- Front insulator of a five-pole, 60 A, 208 V socket. Datum: front face centre; depths run backwards.
- Plug: 8 mm pins at 36, 108, 252 and 324 degrees and a 10 mm earth pin at 180, on a 36.5 circle. Its tube slides 67 deep over a 58.7 body. Keep 5.5 x 50 free on the axis for a pilot pin.
- Contacts: 11 mm sleeves with tips at depth 22; earth 13 mm, tip at 14. Spring bands start 3 behind the tips.
- Housing: bore 70.2 at depth 73, keyway 7.7 wide at 270 degrees. Three 3 mm screws with 5.7 heads on radius 32.2, at 0, 144 and 216 degrees.
- Rear body: plate at depth 73, with a 19 mm collar reaching 2.5 forward round each pole; one 3 mm screw on the axis.
- Drawing a plug pulls 275 N on the contacts, up to 67 N on one.
- Fingers must not reach live metal.
- 5,000 a year.

Heat, stiffness and insulation point to glass-filled flame-retardant PA6, moulded with a straight pull.

A solid plug of plastic 73 mm long would sink and warp, so I core it from behind into five cells with 2 mm outer walls and tapering barriers between the poles. In each cell a tube hangs from the face. It leads the pin in through a short cone, then a hole about 9 mm wide for the line poles, too narrow for a finger.

A step in the tube stops the sleeve's tip with 0.2 mm of play and takes the pull of the pins. The tube ends 3 mm behind the tip, where the spring band begins.

A 2.5 mm flange carries the three screws, and flutes down the body let their heads and a driver pass. The key is 7.3 mm wide. A centre post takes the rear body's screw from behind and leaves a blind hole in front for the pilot pin.

CAD program (CadQuery, mm):

```python
"""Contact carrier."""

from math import cos, radians, sin, tan
import cadquery as cq

DRAFT = tan(radians(0.5))
POLE_R = 18.25
PIN_D = 8
EARTH_PIN_D = 10
INSERT_D = 58.7
KEYWAY_W = 8
KEYWAY_R = 42
POLES = {"PE": 180, "L1": 108, "L2": 36, "L3": 324, "N": 252}
FACE_Z, WELL_Z, SEAT_Z = 0, -70.5, -73
FIX_R = 32.2
FIX_ANGLES = (0, 144, 216)
TAPPING_D = 3
FILLED_PILOT_D = 2.55
PILOT_L = 15
SLEEVE_WALL = 1.5
LINE_TIP = -22
EARTH_TIP = -14
FLOAT = 0.2


def turned(profile):
    """A profile of (radius, z) revolved about Z."""
    return cq.Workplane("XZ").polyline(profile).close().revolve(360, (0, 0, 0), (0, 1, 0))


def rod(d, start, end, d_end=None):
    return turned([(0, start), (d / 2, start), ((d_end or d) / 2, end), (0, end)])


def polar(r, angle):
    return (r * cos(radians(angle)), r * sin(radians(angle)), 0)


def make_contact_carrier():
    wall, flute, r, lean = 2, 6.6, INSERT_D / 2, DRAFT * (FACE_Z - SEAT_Z)
    carrier = turned([(0, FACE_Z), (r, FACE_Z), (r + lean, WELL_Z), (34.9, WELL_Z), (34.9, SEAT_Z), (0, SEAT_Z)])
    carrier = carrier.faces(">Z").edges().fillet(1.5)
    key = cq.Workplane("XY", origin=(0, 2 - KEYWAY_R, SEAT_Z)).box(
        KEYWAY_W - 0.7, 7, WELL_Z - SEAT_Z, centered=(True, False, False)
    )
    carrier = carrier.union(key)

    # a cell for each pole
    cells = rod(2 * (r - wall), FACE_Z - wall, SEAT_Z, 2 * (r - wall + lean))
    rib = (
        cq.Workplane("YZ")
        .polyline([(-1.4, FACE_Z), (1.4, FACE_Z), (1.4 - lean, SEAT_Z), (lean - 1.4, SEAT_Z)])
        .close()
        .extrude(r)
    )
    for i in range(len(POLES)):
        cells = cells.cut(rib.rotate((0, 0, 0), (0, 0, 1), i * 360 / len(POLES)))
    cells = cells.cut(rod(10, FACE_Z, SEAT_Z, 10 - 2 * lean))
    for a in FIX_ANGLES:
        cells = cells.cut(rod(flute + 2 * (wall + lean), FACE_Z, SEAT_Z, flute + 2 * wall).translate(polar(FIX_R, a)))
    carrier = carrier.cut(cells)

    for a in FIX_ANGLES:  # flutes that lead the fixing screws to their holes
        carrier = carrier.cut(rod(flute + 2 * lean, FACE_Z, WELL_Z, flute).translate(polar(FIX_R, a)))
        carrier = carrier.cut(rod(TAPPING_D + 0.4, WELL_Z, SEAT_Z).translate(polar(FIX_R, a)))
    carrier = carrier.cut(rod(7, FACE_Z, SEAT_Z + PILOT_L + 2.5, 5.9))  # room for a plug's pilot pin
    carrier = carrier.cut(rod(FILLED_PILOT_D + 0.1, SEAT_Z, SEAT_Z + PILOT_L, FILLED_PILOT_D - 0.15))

    for pole, angle in POLES.items():  # guides that lead the pins in and seat the sleeves' tips
        pin, tip = (EARTH_PIN_D, EARTH_TIP) if pole == "PE" else (PIN_D, LINE_TIP)
        seat = pin + 2 * SLEEVE_WALL + 0.7
        guide = rod(seat + 2.4, FACE_Z - 1, tip - 3, seat + 2.4 + 2 * DRAFT * (tip - 3 - FACE_Z))
        bore = turned([(0, FACE_Z), (pin / 2 + 1.5, FACE_Z), (pin / 2 + 0.55, FACE_Z - 1), (pin / 2 + 0.4, tip + FLOAT), (seat / 2, tip + FLOAT),
                       (seat / 2 + 0.05, tip - 1.5), (seat / 2 + 0.6, tip - 3), (0, tip - 3)])
        carrier = carrier.union(guide.translate(polar(POLE_R, angle))).cut(bore.translate(polar(POLE_R, angle)))
    return carrier


result = make_contact_carrier()
```
